- A centrifuge in a laboratory instrument needs a chamber that catches spray and keeps a broken-off holder inside.
- Datum: the shaft's axis and the top of the plate on which the chamber stands.
- The motor below the plate has a 13.8 mm pilot that rises 1 mm above the datum, and four M3 threads on a 22 mm square.
- Spinning parts reach 57.5 mm from the axis. At rest, tubes hang down to 9.5 mm above the datum.
- The chamber's mouth stands in a 125 mm round opening in a deck, whose faces are 58 and 64 mm up. It must not rise above the deck, because a cover lies just over it.
- The group sits on rubber and sways a little, so the chamber may not touch the deck.
- Heaviest holder: 28 g with its chip, breaking loose at 40 mm radius and 3,000 rpm.
- Wiped with alcohol by hand; lit with ultraviolet.
- Yearly need: 900.

A round, thin, open-mouthed shell suits spinning: 900 a year need only a simple former. Sheet of 5052 spins well, though in the H32 temper it may need an anneal on the way, and hard anodising protects it from wiping.

The inside is 120 mm across, 2.5 mm beyond the spinning tubes at each side. With 1.2 mm walls the outside is 122.4 mm, which leaves 1.3 mm to the deck for sway. The rim ends 63 mm up, 1 mm below the deck's top and 5 mm inside its opening. Whether spray escapes there is to be tested.

A 10 mm radius joins wall and floor. The metal flows round it in spinning, and no sharp corner holds dirt there.

The 14 mm hole fits over the motor's pilot and centres the bowl. Four 3.4 mm holes let the motor's screws clamp it to the plate. The pilot ends 0.2 mm below the floor's inside, so through a plain hole a puddle would run to the motor's shaft and bearing. An anodised aluminium ring, 14 mm inside, 17 mm outside and 3 mm high, is therefore glued round the hole with epoxy once the bowl is anodised. It holds back a puddle up to 3 mm deep, and its top, 4.2 mm above the datum, stays 5.3 mm below the hanging tubes. A rim pressed up from the floor would round off the edge by which the pilot centres the bowl. The screws stand in the same puddle, so they get silicone sealant under their heads.

A chip holder that breaks loose carries 0.5 × 0.028 × (314 × 0.04)² = 2.2 J. Whether the wall holds it is to be tested.

CAD program (CadQuery, mm):

```python
"""Bowl. z = 0 is the inside of its floor, 1.2 mm above the plate on which it stands."""

import cadquery as cq

BOWL_D, BOWL_T, BOWL_R, BOWL_H, BOWL_HOLE = 120, 1.2, 10, 63, 14
RING_D, RING_H = 17, 3  # glued round the hole, keeps caught liquid from the motor
SPINDLE_PITCH = 22
CLEARANCE = 3.4

result = (
    cq.Workplane("XY", origin=(0, 0, -BOWL_T))
    .circle(BOWL_D / 2 + BOWL_T)
    .extrude(BOWL_H)
    .faces("<Z")
    .edges()
    .fillet(BOWL_R + BOWL_T)
    .faces(">Z")
    .shell(-BOWL_T)
    .faces("<Z")
    .workplane(origin=(0, 0, 0))
    .hole(BOWL_HOLE)
    .rarray(SPINDLE_PITCH, SPINDLE_PITCH, 2, 2)
    .hole(CLEARANCE)
    .union(cq.Workplane("XY").circle(RING_D / 2).circle(BOWL_HOLE / 2).extrude(RING_H))
)
```
